- Closes the rear of a servo motor, holds the rear bearing and carries the encoder. Datum: outer face z = 0, shaft axis, +z toward the encoder.
- Frame: 100 square, end face at z = -5, bore 94 H7, 1.5 mm O-ring cord.
- Bearing 42 outside, z = -15 to -3, clamped from the front by a 4 mm plate with three M4 threads on a 26.5 radius at 90, 210 and 330°.
- Encoder base: 62 across, flat on z = 0, centred by a 36 mm spigot 1.5 long, three M3 screws on the same radius at 30, 150 and 270°.
- Encoder cover: bore 72 H8, 1.5 mm cord, M3 screws at (±37.6, ±23.6).
- Four M4 tie bolts at (±29, ±43.5), up to 4.8 kN each.
- A hex key passes along (±40.7, ±40.7).
- Bearing load: 150 N radial, 346 N toward the encoder.
- Wanted: 20,000 a year, splash-proof.

The bearing must not move along the shaft, because the encoder's gap depends on it. It seats against a 3 mm wall, and the 50 mm boss ends 0.2 mm short of the ring's front face, so the clamping plate bears on the ring and not on the boss.

A380 is die cast for the notched 5 mm plate, boss and lugs; the seats are then turned. The 36 mm bore beyond the bearing centres the encoder base on the shaft's axis.

The clamp's screws go in from outside, with heads sunk 4.3 mm in 8 mm counterbores, so the base lies flat over them. A spigot 8 long enters the frame and a 4.5 mm pilot enters the cover, each with a groove that squeezes its cord by a fifth. The notched corners leave the hex key's path free.

CAD program (CadQuery, mm):

```python
"""Rear bracket."""

import math
import cadquery as cq

SQUARE = 100
STOCK = 0.5  # left on the die castings for machining
DRAFT_OUT, DRAFT_IN = 1, 2
LEAD_IN = 0.5
M3, M4, M5 = 3, 4, 5
PITCH = {M3: 0.5, M4: 0.7, M5: 0.8}
CLEAR = {M3: 3.4, M4: 4.5}
FIN_T, FIN_PITCH, FIN_FIRST, FINS = 1.8, 6.8, 17, 3
FIN_TOP = FIN_FIRST + (FINS - 1) * FIN_PITCH + FIN_T / 2
LUG_W, LUG_H, LUG_R = 66, 96.6, 3  # the corners leave room for M8 washers of 15, ISO 7092
TIE_X, TIE_Y = 29, 43.5
TIE_HOLES = [(i * TIE_X, j * TIE_Y) for i, j in ((1, 1), (-1, 1), (-1, -1), (1, -1))]
REAR_REGISTER_D = 94
SPIGOT_L, SPIGOT_PLAY = 8, 0.03
GROOVE_W = 2
GROOVE_DEEP = 1.2
GROOVE_LAND = 1.3
REAR_BEARING = (20, 42, 12)
REAR_T, NOTCH_R = 5, 7
REAR_WALL, REAR_BORE_D, REAR_BOSS_D = 3, 36, 50
CLAMP_GAP = 0.2  # the retainer bears on the outer ring, not on the boss
REAR_BOSS_END = -REAR_WALL - REAR_BEARING[2] + CLAMP_GAP
COVER_PILOT_D, COVER_PILOT_H, COVER_PILOT_BORE = 72, 4.5, 65
RETAINER_LUG_D = 11
RETAINER_SUNK = 4.3
RETAINER_CBORE = 8
POST_R = 26.5  # circle of the retainer's screws, the encoder's screws and its posts
POST_ANGLES, BASE_SCREW_ANGLES = (90, 210, 330), (30, 150, 270)
COVER_HOLES = [(i * 37.6, j * 23.6) for i, j in ((1, 1), (-1, 1), (-1, -1), (1, -1))]
M3_THREAD, M3_DRILLED, POST_THREAD, POST_DRILLED = 6, 7.5, 7.5, 9


def polar(radius, angle):
    return radius * math.cos(math.radians(angle)), radius * math.sin(math.radians(angle))


def lean(depth, draft=DRAFT_IN):
    return abs(depth) * math.tan(math.radians(draft))


def outline(points):
    """A sketch through corners (u, v), or (u, v, radius) where they are rounded."""
    corners = [p[:2] for p in points]
    sketch = cq.Sketch().polygon([*corners, corners[0]])
    for u, v, radius in (p for p in points if len(p) == 3):
        sketch = sketch.reset().vertices(cq.selectors.NearestToPointSelector((u, v, 0))).fillet(radius)
    return sketch.reset()


def section(points):
    """Half of a round piece's section, as (radius, z)."""
    return cq.Workplane("XZ").placeSketch(outline(points))


def drill_point(d):
    return d / 2 / math.tan(math.radians(70))


def tapped_hole(size, thread, drilled):
    """A blind tapped hole from z = 0 down: the thread at its major diameter, the tap drill and its point."""
    core = size - PITCH[size]
    return section([
        (0, 0), (size / 2, 0), (size / 2, -thread), (core / 2, -thread), (core / 2, -drilled), (0, -drilled - drill_point(core))
    ]).revolve(360, (0, 0, 0), (0, 1, 0)).val()


def spigot(register_d, root, way, length=SPIGOT_L):
    """Outside of a spigot with its O-ring groove, from the root to the end."""
    r, end = (register_d - SPIGOT_PLAY) / 2, root + way * length
    floor, a, b = register_d / 2 - GROOVE_DEEP, end - way * (GROOVE_LAND + GROOVE_W), end - way * GROOVE_LAND
    return [(r, root), (r, a), (floor, a), (floor, b), (r, b), (r, end - way * LEAD_IN), (r - LEAD_IN, end)]


REAR_SPIGOT = spigot(REAR_REGISTER_D, -REAR_T, -1)
COVER_PILOT = spigot(COVER_PILOT_D, 0, 1, COVER_PILOT_H)
REAR_BEARING_BORE = [
    (REAR_BEARING[1] / 2 + LEAD_IN, REAR_BOSS_END), (REAR_BEARING[1] / 2, REAR_BOSS_END + LEAD_IN), (REAR_BEARING[1] / 2, -REAR_WALL),
    (REAR_BORE_D / 2, -REAR_WALL), (REAR_BORE_D / 2, -LEAD_IN), (REAR_BORE_D / 2 + LEAD_IN, 0)]
POSTS = [polar(POST_R, a) for a in POST_ANGLES]
BASE_HOLES = [polar(POST_R, a) for a in BASE_SCREW_ANGLES]


def cross(long, short, tall, narrow, notch_r, corner_r, top_r):
    """A square with its corners notched: long x short across, narrow x tall upright."""
    corner = [(long / 2, short / 2, corner_r), (narrow / 2, short / 2, notch_r), (narrow / 2, tall / 2, top_r)]
    upper = corner + [(-u, v, r) for u, v, r in reversed(corner)]
    return outline(upper + [(u, -v, r) for u, v, r in reversed(upper)])


def rear_casting():
    """The rear bracket as it leaves the die."""
    parting, face, top = -REAR_T - STOCK, STOCK, COVER_PILOT_H + STOCK
    boss_end, ring_end, shut = REAR_BOSS_END - STOCK, -REAR_T - SPIGOT_L - STOCK, -REAR_WALL - STOCK
    seat, bore, boss = REAR_BEARING[1] / 2 - STOCK, REAR_BORE_D / 2 - STOCK, REAR_BOSS_D / 2
    ring, pilot, pilot_bore = REAR_REGISTER_D / 2 + STOCK, COVER_PILOT_D / 2 + STOCK, COVER_PILOT_BORE / 2
    ring_bore = ring - 5.2
    plate = cross(SQUARE, 2 * FIN_TOP + 0.6, LUG_H + 0.4, LUG_W + 0.6, NOTCH_R, 1, LUG_R + 1)
    casting = (
        cq.Workplane("XY")
        .placeSketch(plate)
        .extrude(face - parting, taper=DRAFT_OUT)
        .translate((0, 0, parting))
        .cut(cq.Workplane("XY").cylinder(4 * REAR_T, ring - 1))
    )
    # Cover pilot, web, bearing boss and spigot
    casting = casting.union(section([
        (bore, shut), (bore + 0.2, face), (pilot_bore - STOCK - 0.3, face, 0.8), (pilot_bore - STOCK, top), (pilot, top), (pilot + 0.2, face, 0.8),
        (ring, face), (ring, parting), (ring + lean(SPIGOT_L), parting), (ring, ring_end),
        (ring_bore, ring_end), (ring_bore - lean(SPIGOT_L, 3), -REAR_T, 1.5), (boss + lean(boss_end + REAR_T, 3), -REAR_T, 1.5), (boss, boss_end),
        (seat, boss_end), (seat - lean(REAR_BEARING[2]), shut, 0.8)]).revolve(360, (0, 0, 0), (0, 1, 0)))
    # Lugs for the retainer's screws, cored
    lug = cq.Solid.makeCone(RETAINER_LUG_D / 2 - 1, RETAINER_LUG_D / 2, -REAR_T + 0.5 - boss_end, cq.Vector(0, 0, boss_end))
    core = cq.Solid.makeCone(CLEAR[M4] / 2 - 0.3, CLEAR[M4] / 2 - 0.8, shut - boss_end, cq.Vector(0, 0, boss_end))
    cbore = cq.Solid.makeCone(RETAINER_CBORE / 2 - 0.7, RETAINER_CBORE / 2 - 0.3, face - shut, cq.Vector(0, 0, shut))
    return (
        casting
        .union(cq.Workplane("XY").pushPoints(POSTS).eachpoint(lambda loc: lug.moved(loc), True))
        .pushPoints(POSTS).cutEach(lambda loc: core.moved(loc), True)
        .pushPoints(POSTS).cutEach(lambda loc: cbore.moved(loc), True)
    )


ring_end, between = REAR_SPIGOT[-1][1], REAR_BOSS_D / 2 + 12
machined = section([
    *REAR_BEARING_BORE, (COVER_PILOT_BORE / 2, 0), (COVER_PILOT_BORE / 2, COVER_PILOT_H), *reversed(COVER_PILOT),
    (SQUARE, 0), (SQUARE, -REAR_T), *REAR_SPIGOT, (between, ring_end), (between, REAR_BOSS_END)]).revolve(360, (0, 0, 0), (0, 1, 0))
bracket = (
    rear_casting()
    .intersect(machined)
    .pushPoints(TIE_HOLES).hole(CLEAR[M4])
    .pushPoints(POSTS).cboreHole(CLEAR[M4], RETAINER_CBORE, RETAINER_SUNK)
)
for places, hole in ((COVER_HOLES, tapped_hole(M3, M3_THREAD, M3_DRILLED)), (BASE_HOLES, tapped_hole(M3, POST_THREAD, POST_DRILLED))):
    bracket = bracket.pushPoints(places).cutEach(lambda loc: hole.moved(loc), True)

result = bracket
```
